Below its tray, the front of our wire saw needs an enclosure on three sides, which also carries four doors of up to 4 kg each. x counts from the machine's middle, y forward from the splash wall's front, z from the floor.

- Above: the tray's rim has its outer faces at x ±620 and y 1,000, with front corners of 60 mm radius, and hangs down to z 852. Inside it, a ledge has its underside at z 910. Drips from the rim must miss the doors.
- Behind: two posts face forward, 2 mm behind the datum, with M6 threads at x ±578, z 220, 480 and 740. The splash wall reaches out to x ±556.
- Front: two door leaves of 400 x 496 mm, their pair centred at x 20, z 441.
- Sides: one leaf of 600 x 504 mm each, centred at y 430, z 455.
- All leaves lie flush, with 3 mm gaps. All covers end at z 130.

Bearers from the bed hold up the front edge. Coolant may splash the inside. 40 a year.

One sheet folded round three sides has no seam at the corners that everyone sees, and keeps the door openings true to each other. It is 2 mm DC01, laser-cut, bent and painted against splashes. The blank is 3.2 m long, but every bend is only 780 mm.

Outside, the skirt is 1,200 mm wide and reaches 980 mm forward. That is 20 mm inside the rim's outer faces, and 16 mm at its rounder corners, so drips fall clear of the doors. The front corners have a radius of 30 mm. The top edge meets the ledge at z 910, 58 mm up behind the rim.

The openings are the leaves plus their gaps: 809 x 502 mm in front and 606 x 510 mm in each side. Below them 60 and 70 mm of sheet remain, so the lower edge runs through unbroken.

At the back, flanges of 40 mm turn inward onto the posts and end 4 mm beside the splash wall. Each has three 6.6 mm holes for the M6 screws.

The model, in CadQuery:

```python
"""Skirt. The origin is the brief's datum, but y runs to the rear: the front lies at -y."""

import cadquery as cq

SIDES = (-1, 1)  # left, right
SKIN = 2
SKIN_Z = 130
SKIRT_X, SKIRT_Y, SKIRT_R = 600, -980, 30
RIM_Z = 912
DOOR_GAP = 3
FRONT_DOOR, FRONT_DOOR_AT = (400, 496), (20, 441)
SIDE_DOOR, SIDE_DOOR_AT = (600, 504), (-430, 455)
SKIRT_SCREW_X, SKIRT_SCREW_Z = 578, (220, 480, 740)
CLEAR = {3: 3.2, 4: 4.5, 5: 5.5, 6: 6.6, 8: 9, 10: 11, 12: 13.5, 16: 17.5, 20: 22}


def both(places):
    return [(s * u, v) for s in SIDES for u, v in places]


def opening(plane, door, at, leaves=1):
    return plane.center(*at).rect(leaves * (door[0] + DOOR_GAP) + DOOR_GAP, door[1] + 2 * DOOR_GAP)


height = RIM_Z - SKIN - SKIN_Z

# Bent sheet, open at the top, at the bottom and between the rear flanges
skirt = (
    cq.Workplane("XY", origin=(0, SKIRT_Y, SKIN_Z))
    .box(2 * SKIRT_X, SKIN - SKIRT_Y, height, centered=(True, False, False))
    .edges("|Z and <Y").fillet(SKIRT_R)
    .edges("|Z and >Y").fillet(2 * SKIN)
    .faces("|Z").shell(-SKIN)
)
skirt = skirt.cut(
    cq.Workplane("XY", origin=(0, 0, SKIN_Z)).box(2 * 560, SKIN, height, centered=(True, False, False))
)

# Door openings
front = cq.Workplane("XZ", origin=(0, SKIRT_Y + SKIN, 0))
skirt = skirt.cut(opening(front, FRONT_DOOR, FRONT_DOOR_AT, 2).extrude(SKIN))
skirt = skirt.cut(opening(cq.Workplane("YZ"), SIDE_DOOR, SIDE_DOOR_AT).extrude(SKIRT_X, both=True))

# Screw holes in the rear flanges
skirt = skirt.cut(
    cq.Workplane("XZ", origin=(0, SKIN, 0))
    .pushPoints(both([(SKIRT_SCREW_X, z) for z in SKIRT_SCREW_Z]))
    .circle(CLEAR[6] / 2)
    .extrude(SKIN)
)

result = skirt
```
